Carries the bending across a wing joint that is taken apart after each flight. Datum: the joint's face, on the inner spar's axis.

- Inner spar: box tube, 12 × 22 mm inside, ending 6 mm before the joint. The joiner must slide in and out by hand, up to 130 mm from the joint.
- Outer spar: box tube, 12 × 17 mm inside, starting 3 mm beyond the joint. Its axis lies 2 mm higher at the joint and rises outward by 2°. The joiner stays in it for good.
- Both tubes have inside corners of 0.5 mm radius.
- An M5 thumb screw comes from below, 65 mm inward of the joint, and reaches up to 10 mm past its head.
- Bending at the joint: 47 N m at 4 g.
- 100 a year.

Two tubes of different height meet at an angle, so the joiner is a flat bar with a kink, milled from 7075-T6. It is 11.6 mm thick, which leaves 0.2 mm on each side in both tubes.

The inner arm is 21.6 mm high at its end. Its upper edge falls slightly toward the kink, which leaves 21.2 mm just inside the tube's mouth. So it slides with 0.2 mm below, and with 0.2 mm (end) to 0.6 mm (mouth) above. The M5 screw draws it down on the tube's lower wall, and so takes up this play. The outer arm is 16.8 mm high, with 0.1 mm for the glue. Each reaches 130 mm from the joint. Edges have 0.6 mm chamfers, which clear the tubes' corner radii.

Slots along the middle of both arms, where bending stresses are low, take out about 63 g. The weakest section is the outer arm at its first slot: 47 N m / 462 mm³ = 102 MPa, a fraction of what 7075-T6 bears. The metal stays solid across the joint itself.

The M5 thread enters the lower edge, 13 mm deep, in 20 mm of solid metal between the inner arm's slots.

CAD program (CadQuery, mm):

```python
"""Tip joiner. x points outward from the joint's face, and y up from the inner spar's axis.
z = 0 is one side of the bar, 5.8 mm beside that axis."""

import math
import cadquery as cq


def sin(a):
    return math.sin(math.radians(a))


def cos(a):
    return math.cos(math.radians(a))


def tan(a):
    return math.tan(math.radians(a))


GLUE, SLIP = 0.1, 0.2  # play for a bond line and for a sliding fit
TIP_DIHEDRAL = 2
INNER_L = 902
SPAR_W = 15
SPAR_WALL = 1.5
INNER_SPAR_H = 25
OUTER_SPAR_H = 20
OUTER_SPAR_Z = 2
JOINER_T, JOINER_ARM, TIP_JOINER_ARM = SPAR_W - 2 * SPAR_WALL - 2 * SLIP, 200, 130
JOINER_CHAMFER = 0.6  # clears the tubes' inside corners
WING_SCREWS = (JOINER_ARM / 2, INNER_L - TIP_JOINER_ARM / 2)  # thumb screws from below, measured from the inner wing panel's root face: the first holds the joiner at the wing's root, the second this one
WING_SCREW = 5
WING_SCREW_HOLE = 13


def drilled(d, at, depth):
    """A blind hole with the point of its drill."""
    return (
        cq.Workplane("XY", origin=at)
        .polyline([(0, 0), (d / 2, 0), (d / 2, depth), (0, depth + d / 2 / tan(59))])
        .close()
        .revolve(360, (0, 0), (0, 1))
    )


def bar_half(height):
    return height / 2 - SPAR_WALL - SLIP


def arm(x, y):
    return (x * cos(TIP_DIHEDRAL) - y * sin(TIP_DIHEDRAL), OUTER_SPAR_Z + x * sin(TIP_DIHEDRAL) + y * cos(TIP_DIHEDRAL))


def tip_joiner_bar():
    """The bar from its corners (x, y), or (x, y, radius) where they are rounded."""
    deep, h = bar_half(INNER_SPAR_H), bar_half(OUTER_SPAR_H) + GLUE
    points = [(-TIP_JOINER_ARM, -deep, 4), (-8, -deep), (*arm(-1, -h), 5), (*arm(TIP_JOINER_ARM, -h), 4), (*arm(TIP_JOINER_ARM, h), 4),
              arm(-1, h), (-TIP_JOINER_ARM, deep, 4)]
    bar = cq.Workplane("XY").polyline([p[:2] for p in points]).close().extrude(JOINER_T)
    for x, y, r in (p for p in points if len(p) == 3):
        bar = bar.edges("|Z").edges(cq.selectors.NearestToPointSelector((x, y, JOINER_T / 2))).fillet(r)
    return bar.faces("|Z").edges().chamfer(JOINER_CHAMFER)


inner_slots = cq.Workplane("XY").pushPoints([(-33, 0), (-97, 0)]).slot2D(44, 13).extrude(JOINER_T)
outer_slots = cq.Workplane("XY").pushPoints([arm(38, 0), arm(96, 0)]).slot2D(50, 9, TIP_DIHEDRAL).extrude(JOINER_T)
screw_mouth = (WING_SCREWS[1] - INNER_L, -bar_half(INNER_SPAR_H), JOINER_T / 2)

result = (
    tip_joiner_bar()
    .cut(inner_slots)
    .cut(outer_slots)
    .cut(drilled(WING_SCREW, screw_mouth, WING_SCREW_HOLE))
)
```
